- Sits in the hinge of a vehicle's folding armrest and makes it stay where the rider leaves it.
- Datum: the hinge axis. On one side is a fixed steel face, 50 mm across; on the other the armrest's flat steel eye, 58 mm across, which swings through 100 degrees. Two 14 mm screw recesses open in the fixed face, 16 mm before and behind the axis.
- A 15.9 mm journal passes through the middle.
- An 8 mm stop pin stands out of the fixed face, 17 mm below the axis, and reaches into a curved slot in the eye, 8.5 mm wide, whose ends stop the armrest.
- Disc springs press the stack together with 680 N.
- The armrest's weight turns it with up to 1.4 N·m; that must be held without slip.
- No lubrication, no squeak. 120 a year.

Steel on steel would scrape and squeak without grease, so a plastic disc separates the faces. Acetal slides smoothly and wears slowly.

The disc is 50 mm across, the full size of the fixed face. That puts the mean friction radius near 18 mm. With a friction coefficient of 0.25, 680 N × 0.25 × 18 mm gives about 3.1 N·m, against the 1.4 N·m needed. Less the slot, the disc bears on some 1,450 mm² of the eye; less the screw recesses, on some 1,300 mm² of the fixed face. Pressure is only some 0.5 MPa.

An 8.4 mm hole fits over the stop pin. It keeps the disc from turning, so all the sliding happens on the armrest's side. The 16.5 mm bore clears the journal, which carries the armrest's load; the disc takes the clamping and part of any sideways push.

At 2 mm thick it can be laser-cut from sheet, with both faces left as supplied.

The model, in CadQuery:

```python
"""Arm friction disc. The stop pin keeps it from turning. Under the springs' 680 N it holds 3.1 N m; the armrest's weight gives 1.4."""

import cadquery as cq

ARM_PIN_D = 8
ARM_PIN_R = 17
PIVOT_D = 50
PIVOT_JOURNAL_D = 16
THRUST_T = 2

disc = (
    cq.Workplane("XY")
    .circle(PIVOT_D / 2)
    .circle(PIVOT_JOURNAL_D / 2 + 0.25)
    .extrude(THRUST_T)
    .moveTo(0, -ARM_PIN_R)
    .circle(ARM_PIN_D / 2 + 0.2)
    .cutThruAll()
)

result = disc
```
